A load-carrying suit has two upright side bars behind the wearer's back; this piece ties them together and anchors his harness. From the back's centre line and the lowest screw row, the bars offer M5 threads on each side at 154.4 out and 0 up, 146.9 and 53, 138.1 and 115, and 125.4 and 205 mm. On each side it holds a 50 mm waist belt at 90 out and 27 down, a 38 mm belly strap at 106 and 81 up, a 50 mm shoulder strap leaving upward at 118 and 313, and a 38 mm side strap at 187 and 27, running 27 degrees off the vertical. A back pad, on average 184 wide and 298 high from the lowest row up, presses on it with up to 950 N; five a year, used indoors.

The job is a flat tie with many strap anchors, so I cut it by laser from 3 mm 6061-T6. Each strap gets two slots, 7 mm wide and 2 mm longer than the webbing is wide, with a 12 mm bar between them for a sewn loop. A laser leaves sharp edges that would saw through webbing, so the slots' rims are rounded to 1 mm from both faces on a mill. Each shoulder strap also crosses the plate's top edge, 30 mm above the middle of its bar, and with only the slots rounded it would chafe there on a sharp edge. So the mill rounds the whole outline to 1 mm too, on the wearer's side. The outline runs out into a wing on each side, because the side strap anchors outside the bars.

Six windows lighten the middle and leave a 16 mm spine. Beside it, about 137 mm of height remains. With the plate simply resting on its bars, the pad's push bends that to (475 × 117 − 2.6 × 70²) / 205 = 210 MPa, and 6061-T6 yields at about 275.

The model, in CadQuery:

```python
"""Back plate. x runs to the wearer's left from the back's centre line, and y upward, with the lowest screw row at y = 1045; the face on z = 0 lies on the side bars."""

import math
import cadquery as cq

LEFT, RIGHT = 1, -1
SIDES = {LEFT: "left", RIGHT: "right"}
SHOULDER_Z = 1410
CLEAR = {2.5: 2.9, 3: 3.4, 4: 4.5, 5: 5.5, 6: 6.6, 8: 9}
SWING_SLANT = 45
SWING_REACH = 150
BEAM_H = 60
BEAM_Z = SHOULDER_Z - SWING_REACH * math.sin(math.radians(SWING_SLANT))
BAR_TOP_X = 122
BAR_FOOT_X = 160
BAR_FOOT_Z = 1005
BACK_SCREWS_Z = (1250, 1160, 1098, 1045)
BACK_T, BACK_BOTTOM, BACK_TOP = 3, 984, 1388
BACK_WINDOWS, BACK_SPINE = [(1076, 72, 44), (1150, 72, 76), (1256, 84, 104)], 16  # lightening windows: height of the middle, width, height
ANCHOR_BAR = 12
ANCHOR_SLOT = 7
ANCHOR_PLAY = 1
ANCHOR_EDGE = 1
PAD_X = 118
PAD_ANCHOR_Z = 1352
PAD_ANCHOR_W = 50
PAD_END_X = 92
BELLY_Z = 1126
BELT_Z = 1018
BELLY_W, BELLY_START = 38, 100  # the webbing's width, and the inner edge of its anchor bar
BELT_W, BELT_START = 50, 84
SIDE_STRAP_Z, SIDE_STRAP_TILT, SIDE_STRAP_DROP = 1258, 27, 203
SIDE_STRAP_W = 38


def bar_x(z):
    """The middle of a side bar at that height."""
    top, foot = BEAM_Z - BEAM_H / 2, BAR_FOOT_Z
    return BAR_TOP_X + (BAR_FOOT_X - BAR_TOP_X) * (top - z) / (top - foot)


def anchor_bars(side):
    """The middle of each bar, with x along its strap, and the strap's width."""
    half = ANCHOR_BAR / 2
    side_strap = cq.Location((side * PAD_END_X, SIDE_STRAP_Z, 0), (0, 0, 1), side * SIDE_STRAP_TILT - 90)
    return [
        (cq.Location((side * (BELLY_START + half), BELLY_Z, 0)), BELLY_W),
        (cq.Location((side * (BELT_START + half), BELT_Z, 0)), BELT_W),
        (cq.Location((side * PAD_X, PAD_ANCHOR_Z + half, 0), (0, 0, 1), 90), PAD_ANCHOR_W),
        (side_strap * cq.Location((SIDE_STRAP_DROP + half, 0, 0)), SIDE_STRAP_W),
    ]


def spot(place, x, y):
    return tuple(round(v, 3) for v in (place * cq.Location((x, y, 0))).toTuple()[0][:2])


wing = [spot(anchor_bars(LEFT)[-1][0], x, y) for x, y in ((22, -26), (22, 29), (-20, 29))]
half_outline = [
    (120, BACK_BOTTOM), (165, 1026), *wing, (150, 1135), (138, 1262),
    (156, 1335), (156, BACK_TOP), (78, BACK_TOP), (54, 1345),
]
plate = (
    cq.Workplane("XY")
    .polyline(half_outline + [(-x, y) for x, y in reversed(half_outline)])
    .close()
    .extrude(BACK_T)
    .edges("|Z")
    .fillet(10)
)

for bar, width in anchor_bars(LEFT) + anchor_bars(RIGHT):
    slots = (
        cq.Workplane(cq.Plane(bar))
        .rarray(ANCHOR_BAR + ANCHOR_SLOT, 1, 2, 1)
        .rect(ANCHOR_SLOT, width + 2 * ANCHOR_PLAY)
        .extrude(BACK_T)
        .edges("|Z")
        .fillet(ANCHOR_PLAY)
    )
    plate = plate.cut(slots)

# the slots' rims on both faces
rims = [edge for rim in plate.faces("<Z").val().innerWires() for edge in rim.Edges()]
rims += plate.faces(">Z").edges().vals()  # with the outline on the wearer's side, since the shoulder straps cross its top edge
plate = plate.newObject(rims).fillet(ANCHOR_EDGE)

for z, wide, high in BACK_WINDOWS:
    windows = (
        cq.Workplane("XY", origin=(0, z, 0))
        .rarray(wide + BACK_SPINE, 1, 2, 1)
        .rect(wide, high)
        .extrude(BACK_T)
        .edges("|Z")
        .fillet(14)
    )
    plate = plate.cut(windows)

screws = (
    cq.Workplane("XY")
    .pushPoints([(side * bar_x(z), z) for side in SIDES for z in BACK_SCREWS_Z])
    .circle(CLEAR[5] / 2)
    .extrude(BACK_T)
)

result = plate.cut(screws)
```
